Inside a robot's wrist joint the drive turns a right angle into the reducer that tilts the load. The gear on the reducer's shaft is wanted.

Datum: the point where the two axes cross; distances along the reducer's axis, in mm.

- Mating gear: 20 teeth, module 3, straight, 8 face width; 20° stub teeth, addendum 0.8 and dedendum 1.0 modules; ratio 1 : 1 at 90°.
- Shaft: 12 across, its end at 23.5 and its shoulder at 44; key 4 × 4 × 18; M4 end screw with a 16 mm washer. A shim of about 0.5 lies at the shoulder to set the play.
- A smaller gear on the mating gear's axis sweeps out to 22.7 from that axis. Its front face is 15 from the datum, measured along that axis.
- The room is 72 across. The reducer's carrier begins at 43, with a recess 32 across and 2 deep round the shaft.
- Torque 19 N m at peak, up to 2,125 rpm, both ways, greased.
- 400 a year.

The small gear decides where this one may begin. It sweeps to 22.7 mm, so the front face is cut flat at 23 mm and clears it by 0.3 mm. That also puts the face 0.5 mm beyond the shaft's end, so the washer clamps the gear. The washer reaches 8 mm from the reducer's axis and the small gear begins at 15 mm, so they pass 7 mm apart. The back ends at 43.5 mm, against the shim.

The 20 teeth give a largest diameter of 63.4 mm, about 4 mm clear of the room's wall all round. Behind them a 28 mm hub runs back to the shoulder. It enters the carrier's recess by 0.5 mm, with 2 mm clear all round.

Peak torque is 19 / 0.027 = 700 N at the middle of the teeth, roughly 90 MPa in bending. The key presses harder, at about 150 MPa. I use 16MnCr5: turned, teeth milled, keyway broached, case-hardened, then the bore ground.

CAD program (build123d, mm):

```python
"""Pitch bevel wheel."""

import math
from types import SimpleNamespace as Sizes
from build123d import *

CUT = Mode.SUBTRACT


def shifted(plane, at):
    return Plane(plane.from_local_coords(at), plane.x_dir, plane.z_dir)


def under(z, y=0, x=0):
    return shifted(Plane.YX, (y, x, -z))


def polar(radius, angle):
    return radius * math.cos(math.radians(angle)), radius * math.sin(math.radians(angle))


def box(u0, u1, v0, v1, r=0):
    return [(u0, v0, r), (u1, v0, r), (u1, v1, r), (u0, v1, r)]


LEAD_IN = 0.5
KEY = 4
KEY_WAY = 1.8
MITRE_MODULE = 3
LARGE_MITRE = 20
MITRE_FACE = 8
MITRE_RUN_OUT = 4.5
BACKLASH = 0.07
MITRE_BACKLASH = 0.12
SHIM = 0.5
LARGE_FRONT = 23
SHAFT = 12
PITCH_Y = 45
FEATURES = []  # the machined features, in the order in which they are drawn


def feature(kind, name, plane, **sizes):
    FEATURES.append(Sizes(kind=kind, name=name, plane=plane, **sizes))


def outline(corners):
    """A polygon of (u, v) or (u, v, corner radius)."""
    with BuildSketch(mode=Mode.PRIVATE) as sketch:
        points = [c[:2] for c in corners]
        area = sum(a[0] * b[1] - a[1] * b[0] for a, b in zip(points, points[1:] + points[:1]))
        Polygon(*(points if area > 0 else points[::-1]), align=None)
        for u, v, radius in (c for c in corners if len(c) > 2 and c[2]):
            fillet(sketch.vertices().sort_by_distance((u, v, 0))[0], radius)
    return sketch.sketch


def laid(plane, sketch):
    return [face.moved(plane.location) for face in sketch.faces()]


def prism(plane, sketch, start, end, mode=Mode.ADD):
    extrude(laid(plane.offset(start), sketch), end - start, dir=plane.z_dir, mode=mode)


def spun(profile, plane=Plane.XY, mode=Mode.ADD):
    """A profile of (radius, z) or (radius, z, corner radius), revolved about the plane's normal."""
    revolve(laid(Plane(plane.origin, plane.x_dir, -plane.y_dir), outline(profile)), Axis(plane.origin, plane.z_dir), mode=mode)


def stepped(start, steps, side):
    """(radius, z) along steps of (diameter, end), with every free corner chamfered; side is 1 outside, -1 in a bore."""
    points = []
    for k, (d, end) in enumerate(steps):
        for z, other, way in ((start, k - 1, 1), (end, k + 1, -1)):
            free = not 0 <= other < len(steps) or side * (d - steps[other][0]) > 3 * LEAD_IN
            points += [(d / 2 - side * LEAD_IN, z), (d / 2, z + way * LEAD_IN)][::way] if free else [(d / 2, z)]
        start = end
    return points


def turned_to(outside, inside):
    feature("turn", "profile", Plane.XY, outside=outside, inside=inside)
    spun(outside + (inside[::-1] or [(0, outside[-1][1]), (0, outside[0][1])]))


def keyway(bore, start, end, width=KEY, depth=KEY_WAY):
    feature("keyway", "keyway", Plane.XY, width=width, to=bore / 2 + depth, start=start, end=end)
    prism(Plane.XY, outline(box(0, bore / 2 + depth, -width / 2, width / 2)), start, end, CUT)


def tooth_gap(module, teeth, addendum=1.0, dedendum=1.25, backlash=BACKLASH):
    """The gap between two 20 degree involute teeth, centred on +x."""
    pitch, pressure = module * teeth / 2, math.radians(20)
    base, root, tip = pitch * math.cos(pressure), pitch - dedendum * module, pitch + (addendum + 0.15) * module

    def flank(radius, side):
        roll = math.acos(min(base / radius, 1))
        half = (math.pi * module / 2 + backlash) / (2 * pitch) + math.tan(roll) - roll - math.tan(pressure) + pressure
        return polar(radius, side * math.degrees(half))

    low = max(base, root)
    with BuildSketch(mode=Mode.PRIVATE) as gap:
        with BuildLine():
            for side in (1, -1):
                ThreePointArc(flank(low, side), flank(0.6 * low + 0.4 * tip, side), flank(tip, side))
                Line(flank(tip, side), (tip + module, 0))
                if low > root:
                    Line(flank(root, side), flank(low, side))
            Line(flank(root, 1), flank(root, -1))
        make_face()
    return gap.sketch


def cone_point(teeth, height, inner=False):
    """(radius, z) on a mitre gear's outer or inner end, at a height in modules over the pitch cone; the apex is the origin."""
    cone = MITRE_MODULE * teeth / math.sqrt(2)
    shrink = (1 - MITRE_FACE / cone if inner else 1) / math.sqrt(2)
    return (cone + height * MITRE_MODULE) * shrink, (cone - height * MITRE_MODULE) * shrink


def mitre_gap(teeth):
    """One gap of a straight mitre gear with stub teeth."""
    cone = MITRE_MODULE * teeth / math.sqrt(2)
    section = tooth_gap(MITRE_MODULE, teeth * math.sqrt(2), 0.8, 1.0, MITRE_BACKLASH).face()
    section = section.moved(Plane((0, 0, cone * math.sqrt(2)), (1, 0, -1), (1, 0, 1)).location).outer_wire()
    ends = (1 - (MITRE_FACE + MITRE_RUN_OUT) / cone, 1 + 1 / cone)
    return Solid.make_loft([section.transform_geometry(Matrix([[f, 0, 0, 0], [0, f, 0, 0], [0, 0, f, 0], [0, 0, 0, 1]])) for f in ends], ruled=True)


def mitre_teeth(teeth):
    feature("mitre", "teeth", under(cone_point(teeth, 0.8, True)[1]), teeth=teeth)
    gap = mitre_gap(teeth)
    add([gap.moved(Rot(0, 0, (k + 0.5) * 360 / teeth)) for k in range(teeth)], mode=CUT)


def mitre_rim(teeth):
    """The blank from the teeth's inner tips, over the tip cone, down the back cone."""
    return [cone_point(teeth, 0.8, True), cone_point(teeth, 0.8), cone_point(teeth, -1.8)]


end = PITCH_Y - 1 - SHIM
with BuildPart() as gear:
    tip, crown, heel = mitre_rim(LARGE_MITRE)
    turned_to([(tip[0] * LARGE_FRONT / tip[1], LARGE_FRONT), crown, heel, (14, heel[1]), (14, end - LEAD_IN), (14 - LEAD_IN, end)],
              stepped(LARGE_FRONT, [(SHAFT, end)], -1))
    mitre_teeth(LARGE_MITRE)
    keyway(SHAFT, LARGE_FRONT, end)

result = gear.part
```
